Two front arms of a small quadcopter lie flat on its bottom plate. A part is needed that holds both roots down from above and carries a video board between them. Positions are in mm from the controller's centre, x toward the tail.

- M3 button-head bolts, heads 5.7 mm across, at (-59.4, ±51.6), (-65.0, ±29.8) and (-50.1, ±31.1). They locate the arms.
- At full thrust each arm pushes up with 112 N at its outer bolt.
- Posts 5 mm across at (-40.4, ±22.8) must pass through freely when the deck is lowered.
- Board: M3 on a 20 mm square centred at (-55.2, 0), with soldered joints on its underside.
- Keep between the nose tray at x = -82 and the controller board at x = -20.
- Bolt lengths allow 2.5 mm of thickness at most.
- Make 200 a year, as light as the job allows.

One bridge across both roots lets the left and right arms' bending meet through this plate as well as the one below; two separate pads would leave it all to the lower plate. Phenolic laminate, 2 mm thick, is light and insulates the soldered underside of the board. It is routed from sheet.

Lobes follow each arm out to 5.7 mm round the outer bolt, so the 5.7 mm head has laminate all round. Bolt holes are 3.1 mm, close enough to locate the arms. Post holes are 5.6 mm, which leaves 0.3 mm all round. Both kinds have a 0.3 mm lead-in on top, where bolts and posts enter.

Two three-sided windows between the board mount and the roots save weight, and a 10 mm opening lies under the board. The plate runs from about x = -76 to -29, clear of tray and controller. Its upper outer edge is chamfered 0.4 mm.

The part in CadQuery (millimetres):

```python
"""Front clamp plate."""

import math
import cadquery as cq

CLAMP_T = 2
M3_CLEAR = 3.2
BOLT_HOLE = 3.1  # a close fit, so that its three bolts locate each arm like dowels
LEAD_IN = 0.3  # chamfer where a bolt or standoff enters
HORN_POST = (-40.4, 22.8)
STANDOFF_CLEAR = 5.6
FRONT_ROOT, FRONT_ANGLE = (-59.4, 51.6), 95
ARM_W = 10.5
BOLT_BACK, BOLT_SPAN = 21.2, 15
ARM_BOLTS = [(0, 0), (-BOLT_BACK, BOLT_SPAN / 2), (-BOLT_BACK, -BOLT_SPAN / 2)]
FLARE_AT = -7.5
FLARE_ANGLE = 25
ROOT_END = -25.5
LOBE_R, LOBE_ANGLE, LOBE_FLARE_R = 5.7, 6, 60  # the plates' lobes over and under each root
MINI_STACK = 20
FRONT_CLAMP_BOARD_X = -55.2
OPENING_D = 10
CLAMP_BREAK = 0.4
FRONT_CLAMP_BOW_R, FRONT_CLAMP_BACK, FRONT_CLAMP_NECK_Y, FRONT_CLAMP_NECK_R = 65, -29.2, 29.6, 6
FRONT_CLAMP_SHOULDER = [(-36.2, 28.4, 5.5), (-33.6, 21, 6), (FRONT_CLAMP_BACK, 15.5, 8)]
CLAMP_WINDOW = [(-63.8, 13.2, 2.5), (-44.4, 13.2, 2.5), (-59.6, 31, 2.5)]


def tan(degrees):
    return math.tan(math.radians(degrees))


def sin(degrees):
    return math.sin(math.radians(degrees))


def cos(degrees):
    return math.cos(math.radians(degrees))


def pair(x, y):
    return [(x, -y), (x, y)]


def square(x, side):
    return [*pair(x - side / 2, side / 2), *pair(x + side / 2, side / 2)]


def both_sides(half):
    """A whole outline from its right half; a corner on the centre line stays only if it is rounded."""
    return [c for c in half if c[1] or c[2]] + [(x, -y, r) for x, y, r in reversed(half) if y]


def on_arm(root, angle, u, v, *rest):
    """A point given along and across an arm, in the frame's coordinates."""
    x = root[0] + u * cos(angle) - v * sin(angle)
    y = root[1] + u * sin(angle) + v * cos(angle)
    return (x, y, *rest)


def flare(u):
    """Half the width of an arm's flared root at u."""
    return ARM_W / 2 + (FLARE_AT - u) * tan(FLARE_ANGLE)


def flank(root, angle, side, y):
    """Where the line of a root's front (1) or rear (-1) flank reaches y."""
    (x0, y0), (x1, y1) = (on_arm(root, angle, u, side * flare(u)) for u in (FLARE_AT, ROOT_END))
    return x0 + (y - y0) * (x1 - x0) / (y1 - y0), y


def lobe(root, angle):
    """The corners of a plate's lobe: its front flank, its round end about the outer bolt, its rear flank."""
    apex = LOBE_R / sin(LOBE_ANGLE)
    u = (flare(0) - apex * tan(LOBE_ANGLE)) / (tan(FLARE_ANGLE) - tan(LOBE_ANGLE))
    return [on_arm(root, angle, *c) for c in ((u, flare(u), LOBE_FLARE_R), (apex, 0, LOBE_R), (u, -flare(u), LOBE_FLARE_R))]


def profile(corners):
    """A sketch through rounded corners."""
    points = [c[:2] for c in corners]
    sketch = cq.Sketch().polygon([*points, points[0]])
    for x, y, r in corners:
        if r:
            sketch = sketch.reset().vertices(cq.selectors.NearestToPointSelector((x, y, 0))).fillet(r)
    return sketch.reset()


def bolts(root, angle):
    """The six bolts of a pair of arms."""
    return [p for u, v in ARM_BOLTS for p in pair(*on_arm(root, angle, u, v))]


def mirrored(corners):
    return [(x, -y, r) for x, y, r in corners]


FRONT_BOLTS = bolts(FRONT_ROOT, FRONT_ANGLE)
FRONT = (FRONT_ROOT, FRONT_ANGLE)


def clamp_plate(outline, board_x, bolt_places, post, windows=()):
    """A bridge over two arm roots, with a 20 mm board mount; a pair of standoffs passes through it."""
    plate = cq.Workplane("XY").placeSketch(outline).extrude(CLAMP_T)
    plate = plate.faces(">Z").edges().chamfer(CLAMP_BREAK)
    for window in windows:
        plate = plate.cut(cq.Workplane("XY").placeSketch(window).extrude(CLAMP_T))
    return (
        plate.faces(">Z")
        .workplane(origin=(0, 0, CLAMP_T))
        .pushPoints([(board_x, 0)])
        .hole(OPENING_D)
        .pushPoints(square(board_x, MINI_STACK))
        .hole(M3_CLEAR)
        .pushPoints(bolt_places)
        .cskHole(BOLT_HOLE, BOLT_HOLE + 2 * LEAD_IN, 90)
        .pushPoints(pair(*post))
        .cskHole(STANDOFF_CLEAR, STANDOFF_CLEAR + 2 * LEAD_IN, 90)
    )


half = [(*flank(*FRONT, 1, 0), FRONT_CLAMP_BOW_R), *lobe(*FRONT), (*flank(*FRONT, -1, FRONT_CLAMP_NECK_Y), FRONT_CLAMP_NECK_R), *FRONT_CLAMP_SHOULDER]

result = clamp_plate(profile(both_sides(half)), FRONT_CLAMP_BOARD_X, FRONT_BOLTS, HORN_POST, [profile(CLAMP_WINDOW), profile(mirrored(CLAMP_WINDOW))])
```
